Round work up to 250 mm long is held in a chuck at one end. At the other, this part supports it in a drilled centre hole.

It slides in the tailstock's bore: 12 H7, 32 mm deep from the front face. Behind the bore an M6 feed screw comes through on the axis. It is to be fixed 9 mm deep in the part's rear end, so the two turn and advance together by up to 19 mm. An M4 set screw from above, 6 mm behind the front face, locks it. Drawn back, with its rear end 1 mm from the bore's floor, it must stand at least 30 mm out of the body.

The work turns at up to 100 rpm against the standing point. Loads: 830 N along the axis, and up to 126 N sideways from a cutter at its rated torque. Make 1,500 a year.

The work rubs on a fixed point, so the tip must be hard and true. I take steel C45, turn it with stock, harden it toward the point and grind it.

The body is ground to 11.97 mm, 0.03 under the bore, so it slides freely, but with a little shake. The length is 67 mm: 31 in the bore and 36 outside when drawn back. Fed out by 19 mm it stands 55 mm proud and still has 12 mm in the bore, with the lock screw bearing on it. In that position 126 N at the tip bends it with 6.9 N m. The stress is 41 MPa and the tip gives about 0.03 mm by bending. The play adds more: with only 12 mm in the bore, it lets the tip swing about 0.15 mm to each side, or 0.24 mm in the largest H7 bore. The lock screw presses from above and can't be counted on to stop this sideways. Drawn back, with 31 mm in the bore, the swing is 0.05 to 0.08 mm. So for fine work, set the tailstock close and feed the centre out no further than it must go.

The point is a 60 degree cone, to suit ordinary centre drills, with a 0.6 mm flat so that it doesn't chip. The rear end is tapped M6, 11 mm deep, for the 9 mm of feed screw, and chamfered 0.5 mm to enter the bore.

CAD program (CadQuery, mm):

```python
"""Tailstock centre."""

import math
import cadquery as cq

FEED_D, FEED_PITCH = 6, 1
LEAD_IN = 0.5
CENTRE_D = 12
CENTRE_PLAY = 0.03
CENTRE_L = 67
CENTRE_TIP = 0.6
FEED_IN_CENTRE = 9

# A blind thread is drilled two pitches deeper than it is tapped.
FEED_DEPTH = FEED_IN_CENTRE + 2
CORE_DEPTH = FEED_DEPTH + 2 * FEED_PITCH

CENTRE_R = (CENTRE_D - CENTRE_PLAY) / 2
CENTRE_CONE = (CENTRE_R - CENTRE_TIP / 2) / math.tan(math.radians(30))  # a 60 degree centre

centre = (
    cq.Workplane("XZ")
    .polyline([
        (0, 0),
        (CENTRE_R - LEAD_IN, 0),
        (CENTRE_R, LEAD_IN),
        (CENTRE_R, CENTRE_L - CENTRE_CONE),
        (CENTRE_TIP / 2, CENTRE_L),
        (0, CENTRE_L),
    ])
    .close()
    .revolve(360, (0, 0, 0), (0, 1, 0))
    .faces("<Z").workplane()
    .hole(FEED_D, FEED_DEPTH)
    .faces("<Z").workplane()
    .hole(FEED_D - FEED_PITCH, CORE_DEPTH)
)

result = centre
```
